- **Purpose:** a conveyor's steering roller is shifted along the side rail by an M6 screw. This part is the fixed thread in which that screw works. It sits outside the rail's web, in a channel.
- **Datum:** the roller axle's middle position, measured along the rail toward the screw's tip.
- **Screw:** parallel to the rail, 11 mm above the axle and 7.5 mm out from the web. Its tip moves between 35 and 47 mm. A nut that travels with it reaches 22.2 mm.
- **Web:** 4 mm thick, with a 9 mm hole at 45 mm, level with the axle. It can be reached from between the rails.
- **Force:** about 50 N along the rail, either way.
- **Room:** the channel's floor is 13.5 mm below the axle, a cable runs 29 mm above it, and there are 16 mm out from the web.
- **Surroundings:** indoors, dry, cardboard dust.
- **Quantity:** 600 a year.

With only 50 N to hold, a plain piece of 30 × 15 mm flat steel is enough, sawn 30 mm long, drilled, tapped and zinc-plated.

It starts 25 mm from the axle, so the travelling nut stays 2.8 mm clear. From there the screw's tip reaches 10 to 22 mm deep. The M6 thread is therefore 24 mm deep, and the screw never bottoms. Even at its shortest the engagement is more than one and a half diameters.

An M8 thread goes through the 15 mm thickness at 45 mm, for a single screw from between the rails. It passes below the M6 thread with 4 mm of steel between them.

One screw alone would let the piece turn. Its lower edge therefore lies 0.5 mm above the channel's floor, which stops it after a slight tilt.

The part in build123d (millimetres):

```python
"""Tracking anchor."""

from functools import cache
from build123d import *

X, Y, Z = Vector(1, 0, 0), Vector(0, 1, 0), Vector(0, 0, 1)
UNDER_TOP = (Align.CENTER, Align.CENTER, Align.MAX)
TRACK_T, TRACK_H, TRACK_LOW, TRACK_SCREW_DZ, TRACK_TAP = 15, 30, 13, 11, 24  # flat 30 x 15
TRACK_ANCHOR_DX = (25, 55)
TRACK_FIXING_DX = 45


def at(x, y, z, way=Z, along=None):
    """A place whose own z points along way."""
    return Location(Plane((x, y, z), x_dir=along or (Z if abs(way.X) > 0.99 else X), z_dir=way))


def holes(places, d, depth):
    """Holes into the part being built, each against the z of its place."""
    with Locations(*places):
        Cylinder(d / 2, depth, align=UNDER_TOP, mode=Mode.SUBTRACT)


def tapped(places, d, depth):
    """Blind threads, with the core hole three pitches deeper."""
    pitch = {5: 0.8, 6: 1, 8: 1.25}[d]
    holes(places, round(d - pitch, 1), depth + 3 * pitch)
    holes(places, d, depth)


def tracking_bar(span):
    """Lies on the side rail's web; its origin is on the roller axle's line, in the middle of its thickness."""
    with BuildPart() as part, Locations((span[0], 0, -TRACK_LOW)):
        Box(span[1] - span[0], TRACK_T, TRACK_H, align=(Align.MIN, Align.CENTER, Align.MIN))
    return part.part


@cache
def make_tracking_anchor():
    """The tracking screw's fixed nut."""
    with BuildPart() as part:
        add(tracking_bar(TRACK_ANCHOR_DX))
        holes([at(TRACK_FIXING_DX, TRACK_T / 2, 0, Y)], 8, TRACK_T)
        tapped([at(TRACK_ANCHOR_DX[0], 0, TRACK_SCREW_DZ, -X)], 6, TRACK_TAP)
    return part.part


result = make_tracking_anchor()
```
